- Hard underside of a falling aluminium carriage; it hits a shock absorber.
- Datum: front face and centre plane of the carriage's root block.
- Root block: underside 200 mm wide, reaching 16 mm back from the front face. Four M5 threads, 13.5 mm deep, lie 8 mm behind that face, at 25 and 80 mm either side of centre.
- Absorber cap: 21 mm diameter, centred 2 mm ahead of the front face, on the centre plane.
- Contact at up to 5.6 m/s, force 2.2 kN.
- Nothing may stand below the striking face.
- Indoor use; 60 a year.

The absorber's cap lies partly ahead of the aluminium block, so the plate must cover it and resist wear. I choose C45 steel, milled and zinc plated, 200 × 36 × 10 mm.

It runs 16 mm under the block and 20 mm ahead of it, which leaves 7.5 mm of plate in front of the cap. Four M5 screws come from below. Their heads sit in 5.5 mm counterbores, 0.5 mm under the striking face, and M5×16 screws get 11.5 mm of thread.

The force acts 2 mm outside the block's edge, a moment of 4.4 N·m. With the screws 8 mm behind that edge they share about 550 N of pull, which is small for M5. The top front edge also has a conical notch in the middle, 10 mm wide.

The part in OpenSCAD (millimetres):

```openscad
// Striker plate.

$fn = 96;

eps = 0.01;

clear_m5 = 5.5;
sink_m5 = 10;
root_w = 200;
root_t = 16;
striker_proud = 20;
striker_t = 10;
notch_d = 10;
striker_bolts = [-80, -25, 25, 80];
striker_sink = 5.5;

// Through hole with its counterbore opening at the origin, running up +z
module counterbored(clear, head, depth, sink) {
    translate([0, 0, -eps]) {
        cylinder(d = clear, h = depth + 2 * eps);
        cylinder(d = head, h = sink + eps);
    }
}

// 45 degree conical notch, opening at the origin with its tip below
module notch(d) {
    translate([0, 0, -d / 2])
        cylinder(r1 = 0, r2 = d / 2 + eps, h = d / 2 + eps);
}

module striker() {
    difference() {
        translate([-striker_proud, -root_w / 2, -striker_t])
            cube([striker_proud + root_t, root_w, striker_t]);

        for (y = striker_bolts)
            translate([root_t / 2, y, -striker_t])
                counterbored(clear_m5, sink_m5, striker_t, striker_sink);

        translate([-striker_proud, 0, 0])
            notch(notch_d);
    }
}

striker();
```
